The powder blade of a metal printer is drawn by a toothed belt along the chamber's right wall. This part carries the idler pulley and sets the belt's tension.

Datum is the idler's nominal axis. The pulley is 12 mm wide and 21 mm across its flanges. It turns on a 5 mm shoulder screw with 6 mm of M4 thread, and needs 0.5 mm of air behind it. The belt's middle runs 13.5 mm off the wall. The wall has M4 threads 11 and 35 mm behind the axis, 21 mm above it.

The idler must move back 2 mm to let the belt on. The front wall is 12 mm ahead of the axis. A belt clamp travels past, 9 mm off the right wall and below the axis.

At the motor's peak each belt run may pull 105 N, so 210 N in all. Expect argon and fine metal dust. One per machine, 60 a year.

A flat plate does the whole job. Its thickness follows from the belt's line: 13.5 mm, less half the pulley and 0.5 mm of air, leaves 7 mm. That also takes the idler screw's 6 mm of thread without touching the wall.

The plate is 55 x 38 mm, milled from 6061. Two slots, 4.5 mm wide and 8.5 mm long, let it slide 2 mm either way on its M4 screws. Forward, the pulley meets the front wall after 1.5 mm.

The slots lie 21 mm above the idler. Level with the belt clamp, the 2.2 mm screw heads would foul it, as it passes only 2 mm from the plate. That offset turns the belt's pull into a moment of 210 x 21 = 4.4 N m. Over the 24 mm between the screws it is 184 N on each.

The plate's front edge is 8 mm from the axis, so it never reaches the front wall before the pulley does.

The model, in CadQuery:

```python
"""Tensioner, drawn in the machine's coordinates: x runs right, y back, z up.

The idler's nominal axis lies at y = 55, z = 690, and the right wall's face at x = 370.
"""

import cadquery as cq

CLEARANCE = {3: 3.4, 4: 4.5, 5: 5.5, 6: 6.6, 8: 9}
ROOM_X = (71, 370)
PULLEY_Z = 690
IDLER_Y = 55
IDLER_STUD = 4
TENSIONER_X = (ROOM_X[1] - 7, ROOM_X[1])
TENSIONER_BOLTS = [(y, PULLEY_Z + 21) for y in (66, 90)]


def length_of(ends):
    return ends[1] - ends[0]


def oblong(axis_plane, u, v):
    """A rectangle between two limits along each axis of a workplane."""
    return axis_plane.center(sum(u) / 2, sum(v) / 2).rect(length_of(u), length_of(v))


thickness = length_of(TENSIONER_X)
side = cq.Workplane("YZ", origin=(TENSIONER_X[0], 0, 0))

plate = (
    oblong(side, (IDLER_Y - 8, 102), (PULLEY_Z - 9, PULLEY_Z + 29))
    .extrude(thickness)
    .edges("|X")
    .fillet(3)
)
slots = side.pushPoints(TENSIONER_BOLTS).slot2D(4 + CLEARANCE[4], CLEARANCE[4]).extrude(thickness)
stud_hole = side.pushPoints([(IDLER_Y, PULLEY_Z)]).circle(IDLER_STUD / 2).extrude(thickness)

result = plate.cut(slots).cut(stud_hole)
```
